One joint of a robot's wrist is driven by a gearmotor through a spur pair; this is the small gear of that pair. Measure from the gearmotor's mounting face along its shaft.

The shaft is 16 mm, with a shoulder at 10 and its end at 39.5. It carries a 5 x 5 x 25 key and an M5 thread in its end for a screw and a 24 mm washer. The mating wheel has 40 teeth of module 2, lies between 25 and 40, and its centre is 62 mm away; the mesh is set at assembly. A second wheel with the same teeth and centre, which turns on its own, lies between 14 and 23. A wall stands at 46. The gear is fitted to the motor first and then goes in through a 50 mm hole.

Peak torque is 48 Nm in both directions, at up to 300 rpm, in grease. 150 are needed a year.

Centre distance and wheel leave 62 - 40 = 22 teeth of module 2. That makes 48 mm over the tips, which passes the 50 mm hole. On the way in, the teeth slide through those of the second wheel.

The peak puts 48 / 0.022 = 2,180 N on a tooth. Over the wheel's full 15 mm of width the root sees about 2,180 / (15 x 2 x 0.33) = 220 MPa, reversing. So the gear is hobbed from 16MnCr5 and case hardened, and the bore is ground afterwards to run true.

A 26 mm hub fills the way back to the shaft's shoulder, so the key bears over its whole length. It clears the second wheel's tips by 7 mm and leaves 2.5 mm over the keyway's corners, the thinnest place; under the teeth there are 9 mm. The gear ends at 40, half a millimetre beyond the shaft, so that the end washer clamps the gear and not the shaft. Washer and screw head still clear the wall.

The model, in CadQuery:

```python
"""Drive pinion 5. The gearmotor's mounting face is z = 0, and its shaft points to -z. The wheels' z counts the other way, with that face at BRACKET_Z."""

import math
import cadquery as cq


def polar(radius, angle):
    return radius * math.cos(math.radians(angle)), radius * math.sin(math.radians(angle))


LEAD_IN = 0.5


class Key:
    """A parallel key, DIN 6885, in a shaft of that diameter."""

    def __init__(self, shaft, w, h, length, sunk):
        self.shaft, self.w, self.h, self.length, self.sunk = shaft, w, h, length, sunk

    @property
    def floor(self):
        return self.shaft / 2 - self.sunk

    @property
    def way(self):
        return self.floor + self.h + 0.2


class Gear:
    def __init__(self, module, teeth, z0, z1, backlash=0.05):
        self.module, self.teeth, self.z0, self.z1 = module, teeth, z0, z1
        self.backlash = backlash  # off each tooth

    @property
    def radius(self):
        return self.module * self.teeth / 2

    @property
    def tip_d(self):
        return self.module * (self.teeth + 2)


ADJUSTED = 0.07
GEARHEAD_SHOULDER = 10
GEARHEAD_KEY = Key(16, 5, 5, 25, 3)
BRACKET_Z = 20
PINION_NOSE = 40  # from a gearhead's face to the end of its pinion
WHEEL_5 = Gear(2, 40, 45, 60, ADJUSTED)
HUB_D = 26


def half_tooth(module, teeth, radius, backlash):
    """Half the angle of an involute tooth at that radius."""
    pitch, lean = module * teeth / 2, math.radians(20)
    roll = math.acos(min(pitch * math.cos(lean) / radius, 1))
    return math.degrees((math.pi * module / 2 - backlash) / (2 * pitch) + math.tan(lean) - lean - math.tan(roll) + roll)


def tooth_outline(gear, tip=1.0, root=1.25):
    """A spur gear with a tooth on +x."""
    low, high = gear.radius - root * gear.module, gear.radius + tip * gear.module
    start = max(low, gear.radius * math.cos(math.radians(20)))
    middle = (start + high) / 2
    foot, waist, crest = (half_tooth(gear.module, gear.teeth, r, gear.backlash) for r in (start, middle, high))
    outline = cq.Workplane("XY", origin=(0, 0, gear.z0)).moveTo(*polar(low, -foot))
    for k in range(gear.teeth):
        at = k * 360 / gear.teeth
        if k:
            outline = outline.lineTo(*polar(low, at - foot))
        if start > low:
            outline = outline.lineTo(*polar(start, at - foot))
        outline = (
            outline
            .threePointArc(polar(middle, at - waist), polar(high, at - crest))
            .threePointArc(polar(high, at), polar(high, at + crest))
            .threePointArc(polar(middle, at + waist), polar(start, at + foot))
        )
        if start > low:
            outline = outline.lineTo(*polar(low, at + foot))
    return outline.close()


gear = Gear(2, 22, BRACKET_Z - WHEEL_5.z1, BRACKET_Z - WHEEL_5.z0, ADJUSTED)
key = GEARHEAD_KEY
width = gear.z1 - gear.z0

blank = (
    cq.Workplane("XY", origin=(0, 0, gear.z0))
    .circle(gear.tip_d / 2)
    .extrude(width)
    .edges("%CIRCLE")
    .chamfer(LEAD_IN)
    .faces(">Z")
    .workplane()
    .circle(HUB_D / 2)
    .extrude(-GEARHEAD_SHOULDER - gear.z1)
    .edges(">Z")
    .chamfer(LEAD_IN)
    .faces(">Z")
    .workplane()
    .hole(key.shaft)
    .edges(cq.selectors.RadiusNthSelector(0))
    .chamfer(LEAD_IN)
)

gaps = (
    cq.Workplane("XY", origin=(0, 0, gear.z0))
    .circle(gear.tip_d / 2 + 1)
    .extrude(width)
    .cut(tooth_outline(gear, tip=1.1).extrude(width))
)

keyway = cq.Workplane("XY", origin=(0, 0, -PINION_NOSE)).box(
    key.way, key.w, PINION_NOSE - GEARHEAD_SHOULDER, centered=(False, True, False)
)

result = blank.cut(gaps).cut(keyway)
```
